Design the hollow elbow piece that turns a robot's forearm square to its elbow joint. Origin: centre of the large port's rim, z out of that port.

- Large port, Ø116: recess Ø112 x 7.5 deep; twelve M4 on radius 50, every 30° from 15°, 10 mm of thread; a radial M4 screw passes the wall 4 mm below the rim, on the +x side.
- Small port, Ø75, faces +x, its rim centred at (68.5, 0, -50): recess Ø71 x 6 deep; ten M3 on radius 30.5, every 30° but none on the +z and -z sides, 5 mm of thread; a radial M3 screw enters through the rim on the -z side, its axis 3 mm below the rim's face.

Four wires with a 5.7 mm plug pass through. The elbow drives it with up to 207 N·m. People work beside it. We build 4,000 a year.

Wires must turn a corner inside, so this is a curved hollow. Straight steel cores from the two ports would leave a thick lump at the corner. A sand core in a steel mould gives an even wall, and A356 suits that and heat treatment to T6.

The outside runs through round sections from Ø116 to Ø75 about an inner radius of 5 mm, with no edge to hurt anyone. The wall is 5.5 mm within each section, which leaves about 5 mm square to the skin where the bend narrows fastest. At the Ø75 end 207 N·m gives 207,000 / 19,500 = 11 MPa.

Behind each port the wall thickens to a ring for the screws: cored Ø86 for 23 mm at the large port and Ø50 for 17 mm at the small one. The M4 drillings end about 20 mm below the rim, so they stay blind. The same openings carry the core's prints.

Both rims get 1.5 mm of stock and are milled. The recesses are milled from the solid, 9 mm and 7.5 mm below the raw rims, because their floors set the forearm's direction.

The part in CadQuery (millimetres):

```python
"""Forearm bend."""

from math import radians, tan
import cadquery as cq

ELBOW_STEP = 121.5
LEAD_IN = 0.4
GRAVITY_STOCK = 1.5
PITCH = {3: 0.5, 4: 0.7}


def spaced(count, start=0.0):
    return [start + 360 * k / count for k in range(count)]


def lean(depth, angle):
    return depth * tan(radians(angle))


class Large:
    port_d, mate_z = 116, -71.5
    notched = False  # the position screw passes a hole in the port's rim, not a notch
    flange_d, recess = 112, 7.5
    screw, coupling_r, coupling_angles = 4, 50, spaced(12, 15)
    coupling_depth, position_depth = 10, 4


class Small:
    port_d = 75
    notched = True
    flange_d, recess = 71, 6
    screw, coupling_r, coupling_angles = 3, 30.5, [a for a in spaced(12) if a % 180]
    coupling_depth, position_depth = 5, 3


LARGE, SMALL = Large(), Small()
BEND_SECTIONS = (116, 112.5, 103.5, 92, 82, 76.5, 75)  # diameters at even steps round the bend
BEND_INSIDE, BEND_RIM = 5, 68.5
BEND_DROP = ELBOW_STEP + LARGE.mate_z
BEND_WALL, BEND_MOUTHS, BEND_LANDS = 5.5, (86, 50), (23, 17)  # bores and depths of the screw rings


def thread_depths(d, engaged):
    """Depths of the thread and of its drilled hole for a screw that enters so far."""
    return round(engaged + 1.6 * PITCH[d], 1), round(engaged + 3.6 * PITCH[d], 1)


def tapped(d, engaged):
    """A blind tapped hole below z = 0."""
    (thread, drilled), core = thread_depths(d, engaged), (d - PITCH[d]) / 2
    return (
        cq.Workplane("XZ")
        .polyline([(0, 0), (d / 2, 0), (d / 2, -thread), (core, -thread), (core, -drilled), (0, -drilled - lean(core, 20))])
        .close()
        .revolve(360, (0, 0), (0, 1))
    )


def port_cutter(m):
    """What is machined from every port: rim, recess, coupling threads and the position screw's notch or hole."""
    r, beyond = m.flange_d / 2, m.port_d / 2 + 4
    cutter = (
        cq.Workplane("XZ")
        .polyline([(0, -m.recess), (r, -m.recess), (r, -LEAD_IN), (r + LEAD_IN, 0), (beyond, 0), (beyond, 3), (0, 3)])
        .close()
        .revolve(360, (0, 0), (0, 1))
    )
    if m.notched:
        position = cq.Workplane("XY", origin=(r, 0, -m.position_depth - m.screw / 2 - 0.2)).box(
            10, m.screw + 0.1, m.recess, centered=(True, True, False)
        )
    else:
        position = cq.Workplane("YZ", origin=(r, 0, -m.position_depth)).circle((m.screw + 0.1) / 2).extrude(5, both=True)
    cutter = cutter.union(position)

    hole = tapped(m.screw, m.coupling_depth).translate((m.coupling_r, 0, -m.recess))
    for angle in m.coupling_angles:
        cutter = cutter.union(hole.rotate((0, 0, 0), (0, 0, 1), angle))
    return cutter


BEND_PIVOT = (LARGE.port_d / 2 + BEND_INSIDE, 0, SMALL.port_d / 2 + BEND_INSIDE - BEND_DROP)


def bend_loft(wall):
    """A loft through circles that fan out about the inside of the bend."""
    step = 90 / (len(BEND_SECTIONS) - 1)
    sections = []
    for k, d in enumerate(BEND_SECTIONS):
        place = (
            cq.Location(BEND_PIVOT)
            * cq.Location((0, 0, 0), (0, 1, 0), -k * step)
            * cq.Location((-BEND_INSIDE - d / 2, 0, 0))
        )
        circle = cq.Wire.makeCircle(d / 2 - wall, cq.Vector(0, 0, 0), cq.Vector(0, 0, 1))
        sections.append(circle.moved(place))
    return cq.Workplane(obj=cq.Solid.makeLoft(sections))


def bend_core(prints):
    """The room in the bend, running out of both ports by the length of the core's prints."""
    (large_d, small_d), (large_land, small_land) = BEND_MOUTHS, BEND_LANDS
    size = 300
    between_lands = (
        cq.Workplane("XY")
        .box(size, size, size, centered=(False, True, False))
        .translate((BEND_RIM - small_land - size, 0, -large_land - size))
    )
    large_mouth = (
        cq.Workplane("XY", origin=(0, 0, -large_land - 3))
        .circle(large_d / 2)
        .extrude(large_land + 3 + prints)
    )
    small_mouth = (
        cq.Workplane("YZ", origin=(BEND_RIM - small_land - 3, 0, -BEND_DROP))
        .circle(small_d / 2)
        .extrude(small_land + 3 + prints)
    )
    return bend_loft(BEND_WALL).intersect(between_lands).union(large_mouth).union(small_mouth)


def bend_body():
    body = bend_loft(0)
    large_end, small_end = body.faces(">Z").val(), body.faces(">X").val()
    large_port = cq.Solid.extrudeLinear(large_end, cq.Vector(0, 0, GRAVITY_STOCK - BEND_PIVOT[2]))
    small_port = cq.Solid.extrudeLinear(small_end, cq.Vector(GRAVITY_STOCK + BEND_RIM - BEND_PIVOT[0], 0, 0))
    return body.union(cq.Workplane(obj=large_port)).union(cq.Workplane(obj=small_port))


small_cutter = port_cutter(SMALL).rotate((0, 0, 0), (0, 1, 0), 90).translate((BEND_RIM, 0, -BEND_DROP))

result = bend_body().cut(bend_core(5)).cut(port_cutter(LARGE)).cut(small_cutter)
```
